This wall closes one side of a survey quadcopter's body and holds the canopy's lower edge. Positions are along the wall from its middle, and up from the lower frame plate.

- Two metal posts back it, from 23.5 to 37.5 mm either side. Each has M2.5 threads at 33.5 mm, 6 and 18 mm up.
- The canopy's skirt hangs outside, 2.3 mm from the posts' faces, from 25 mm up. Two M2 screws hold it at ±49.5 mm, 33 mm up.
- An arm passes each end at 45°, crossing the plane of the posts' faces at ±69.3 mm.
- An upper frame plate lies inside, 24 to 26 mm up. The roof limits the height to 40 mm.
- Two speed controllers behind the wall need cooling air.
- The frame flexes in flight and in landings; the wall must not carry that.
- Each canopy screw takes about 4 N. Sun and showers; 300 a year.

Sunlight and 300 pieces a year point to printed ASA. A flat wall prints without a mould, and the vents cost nothing extra.

The wall is 2 mm thick, which leaves 0.3 mm to the canopy's skirt, and 37 mm high. Its ends are mitred at 45° with 0.2 mm to the arms, and the sharp edge is blunted to a 0.8 mm land.

To stay out of the frame's flexing, it stands on its middle 40 mm only. Beyond that the underside is relieved by 0.4 mm, and the four post screws are its only fixings to the frame.

A 2 mm wall can't hold an M2 insert, so an 8 mm boss stands 4 mm inward at each canopy screw. The bosses start 29 mm up and clear the upper plate. Forty slots, 4.4 × 1.8 mm, let air through beyond the posts, which would block them.

The part in CadQuery (millimetres):

```python
"""Side wall. x = 0 is the outer face, z = 0 stands on the lower plate."""

import math
import cadquery as cq

CORNERS = [(1, -1), (-1, -1), (1, 1), (-1, 1)]  # signs of the four post screws' places, along the wall and in height
ARM = 16
ARM_Z = 187
ARM_OFFSET = 7.5  # each arm passes the centre on the side of the nose or tail
BLOCK_H = 24
FLOOR_Z = ARM_Z - BLOCK_H / 2  # top of the lower plate
BODY_X = 72
WALL, WALL_TOP = 2, 212
WALL_LAND = 0.8  # the mitre against each arm is blunted
WALL_SEAT, WALL_GAP = 40, 0.4  # each side wall stands on its middle only, so that the frame flexes without it
WALL_SCREW_Y, WALL_SCREW_DZ = 33.5, 6
VENT_Y, VENT_PITCH, VENT_ROW, VENT_L, VENT_H = 51, 6.4, 4.2, 4.4, 1.8
SKIRT_SCREW_Z = 208
SKIRT_SCREW_Y = 49.5


def mirrored(x, y):
    return [(sx * x, sy * y) for sx, sy in CORNERS]


def both(x, y):
    return [(x, y), (-x, y)]


end = BODY_X - (ARM / 2 - ARM_OFFSET + 0.2) * math.sqrt(2)
screw_z = SKIRT_SCREW_Z - FLOOR_Z
depth = WALL + 4

mitre = [(0, end - WALL_LAND), (-WALL_LAND, end - WALL_LAND), (-WALL, end - WALL)]
wall = (
    cq.Workplane("XY")
    .polyline(mitre + [(x, -y) for x, y in reversed(mitre)])
    .close()
    .extrude(WALL_TOP - FLOOR_Z)
)

# bosses for the canopy's screws
bosses = cq.Workplane("YZ", origin=(-WALL, 0, 0)).pushPoints(both(SKIRT_SCREW_Y, screw_z)).circle(4).extrude(-4)
wall = wall.union(bosses)

vents = (
    cq.Workplane("YZ", origin=(0, VENT_Y, BLOCK_H / 2))
    .rarray(VENT_PITCH, VENT_ROW, 4, 5)
    .slot2D(VENT_L, VENT_H)
    .extrude(-depth)
)
post_screws = (
    cq.Workplane("YZ", origin=(0, 0, BLOCK_H / 2))
    .pushPoints(mirrored(WALL_SCREW_Y, WALL_SCREW_DZ))
    .circle(1.45)
    .extrude(-depth)
)
skirt_screws = cq.Workplane("YZ").pushPoints(both(SKIRT_SCREW_Y, screw_z)).circle(1.5).extrude(-depth)
gaps = (
    cq.Workplane("YZ")
    .pushPoints(both((WALL_SEAT + end) / 2, 0))
    .rect(end, 2 * WALL_GAP)
    .extrude(-depth)
)

result = (
    wall.cut(vents)
    .cut(vents.mirror("XZ"))
    .cut(post_screws)
    .cut(skirt_screws)
    .cut(gaps)
)
```
